Drivers in gloves push this clip through two ears of a hose coupling to stop a cam arm from being snagged open, and hang it on a split ring of 2 mm wire when it is not needed. The ears are 7.3 mm thick, 12.5 mm apart and 27 mm overall, with 3 mm holes in line whose centres lie 3.3 mm inside the ears' flat tips and 1.2 mm below the arm's 11 mm wide heel. A snag presses the heel on the clip with 364 N, spread over its width midway between the ears; the clip must not shake out of the ears or off the ring, works outdoors in wet and oil, and is needed 10,000 times a year.

One piece of wire can do both jobs: a straight leg blocks the heel, and a wavy leg grips the ears' tips. With the heel 1.2 mm above the holes' centres, 2 mm wire fits with 0.2 mm to spare. It bends to 364 x (12.5/4 - 11/8) / 0.785 = 810 MPa, so it has to be spring wire; I take stainless 301.

The straight leg is 41 mm long and passes right through the 27 mm of ears. The metal between hole and tip is 1.8 mm thick. The wavy leg's two waists leave gaps of 1.3 and 0.1 mm, so they spring open by 0.5 and 1.7 mm as they pass over it. The far ear then sits between the waists. The 1.3 mm waist also keeps the clip on the 2 mm ring.

Every bend has a 3 mm inside radius, 1.5 times the wire, and all lie in one plane, so a wire former makes the clip in one run. Its ends are chamfered to find the holes.

CAD program (CadQuery, mm):

```python
"""Safety clip. A hairpin about the centre of its loop, with the legs hanging down."""

import math
import cadquery as cq

CLIP_WIRE, CLIP_LEG, CLIP_R, CLIP_EDGE = 2, 41, 4, 0.4
CLIP_BENDS = [(180, 1), (35, 5.7), (-44, 9.5), (26, 8.2), (-47, 5.5)]

run = cq.Workplane("XZ").moveTo(CLIP_R, -CLIP_LEG).lineTo(CLIP_R, 0)
x, z, heading = CLIP_R, 0, math.pi / 2
for angle, straight in CLIP_BENDS:
    # the bend's centre lies to the left of the wire for a positive angle
    side = math.copysign(CLIP_R, angle)
    cx, cz = x - side * math.sin(heading), z + side * math.cos(heading)
    middle = heading + math.radians(angle) / 2
    heading += math.radians(angle)
    bend_middle = (cx + side * math.sin(middle), cz - side * math.cos(middle))
    bend_end = (cx + side * math.sin(heading), cz - side * math.cos(heading))
    x = bend_end[0] + straight * math.cos(heading)
    z = bend_end[1] + straight * math.sin(heading)
    run = run.threePointArc(bend_middle, bend_end).lineTo(x, z)

clip = (
    cq.Workplane("XY", origin=(CLIP_R, 0, -CLIP_LEG))
    .circle(CLIP_WIRE / 2)
    .sweep(run)
    .faces("%PLANE")
    .edges()
    .chamfer(CLIP_EDGE)
)

result = clip
```
